Both ends of two small air cylinders need closing around a moving 10 mm rod: 20,000 covers a year. Datum: the cover's outer face, depths inwards.

- Cylinder: 22 mm bore to 1.2 mm deep, then a 30° cone to 21.2 mm, which runs on to 17.5 mm. Air enters from 10.7 mm on and must not be blocked.
- Outside the cover: a flat 1 mm plate and a retaining ring, which take the outward force.
- To be carried inside: a U-cup rod seal 10 x 14 x 2.8 mm, a pressed bush 10 x 12 x 6 mm, and a soft bumper. The bumper is 15 mm across and 3 mm thick, with a 16 x 0.8 mm bead at its back.
- The piston must stop on the bumper at 13 mm.
- Static seal: O-ring 18.5 x 1.5 mm.
- Pressure 0.6 MPa, about 165 N outwards. The cover must not slide inwards when the pressure drops.

Seal, bush and cylinder fit must share one axis, so all three are turned in one chucking from 6061-T6 bar. The inner end follows in a second.

From outside inwards come a 3 mm deep seal room, the bush seat and the bumper recess. The cover is 11.5 mm long, and the bumper's seat is 1.5 mm deep. The 3 mm bumper therefore reaches the 13 mm stop. Beyond 8 mm the outside narrows to 18 mm, clear of the air entry. A 0.5 mm lip holds the bumper's bead, so the bumper snaps in without glue.

A 1 mm collar, 21.95 mm across, meets the cylinder's cone and stops the cover going inwards. Pressure pushes it the other way, against plate and ring, so no screws are needed.

The O-ring groove is 18.8 mm in diameter. In the 21.2 mm bore that leaves 1.2 mm for the 1.5 mm cord, a squeeze of 20 per cent. The bush seat, 12.02 mm, allows 0.01 mm for anodising.

The part in OpenSCAD (millimetres):

```openscad
// Rod cover.

$fn = 96;

EDGE = 0.3;
SEAL_RAMP = 30;  // degrees, of each cone that squeezes a seal on its way in
RAMP_SLOPE = tan(SEAL_RAMP);
MOULDED_PLAY = 0.2;
SEAT_PLAY = 0.05;
MOUTH_D = 22;  // the cover's O-ring, 21.8 as fitted, passes the ring groove untouched
SEAT_D = 21.2;
COVER_L = 11.5;
COVER_SEAT_L = 8;
COVER_NOSE_D = 18;
COLLAR_L = 1;  // the cover's collar stops on the cone between mouth and seat
CORD = 1.5;  // O-rings
CORD_GROOVE_W = 2;
COVER_GROOVE_D = 18.8;
COVER_GROOVE_AT = 5;
SEAL_D = 14;
ROD_SEAL_ROOM = 3;
BUSH_L = 6;
BUSH_SEAT = 12.02;  // 12 H7 when anodised
SHAFT_WAY = 10.5;
BUMPER_D = 15;
BUMPER_SEAT = 1.5;
BEAD_D = 16;  // the bumper's bead snaps behind a lip of the cover
BEAD_T = 0.8;
MOUTH_RAMP = (MOUTH_D - SEAT_D) / 2 / RAMP_SLOPE;

collar = (MOUTH_D - SEAT_PLAY) / 2;
r = (SEAT_D - SEAT_PLAY) / 2;
nose = COVER_NOSE_D / 2;
bush_end = -ROD_SEAL_ROOM - BUSH_L;
floor_z = BUMPER_SEAT - COVER_L;
lip = (BUMPER_D + MOULDED_PLAY) / 2;
groove = (BEAD_D + MOULDED_PLAY) / 2;
behind_lip = floor_z - BEAD_T - MOULDED_PLAY;

module profile() {
    difference() {
        polygon([
            // bore, from the top down
            [SEAL_D / 2 + EDGE, 0],
            [SEAL_D / 2, -EDGE],
            [SEAL_D / 2, -ROD_SEAL_ROOM],
            [BUSH_SEAT / 2 + EDGE, -ROD_SEAL_ROOM],
            [BUSH_SEAT / 2, -ROD_SEAL_ROOM - EDGE],
            [BUSH_SEAT / 2, bush_end],
            [SHAFT_WAY / 2, bush_end],
            [SHAFT_WAY / 2, floor_z],
            [groove, floor_z],
            [groove, behind_lip],
            [lip, behind_lip],
            [lip, -COVER_L],
            // outside, from the nose up
            [nose - EDGE, -COVER_L],
            [nose, EDGE - COVER_L],
            [nose, -COVER_SEAT_L],
            [r - EDGE, -COVER_SEAT_L],
            [r, EDGE - COVER_SEAT_L],
            [r, -COLLAR_L - MOUTH_RAMP],
            [collar, -COLLAR_L],
            [collar, -EDGE],
            [collar - EDGE, 0]
        ]);

        // O-ring groove
        translate([COVER_GROOVE_D / 2, -COVER_GROOVE_AT - CORD_GROOVE_W / 2])
            square([CORD, CORD_GROOVE_W]);
    }
}

rotate_extrude()
    profile();
```
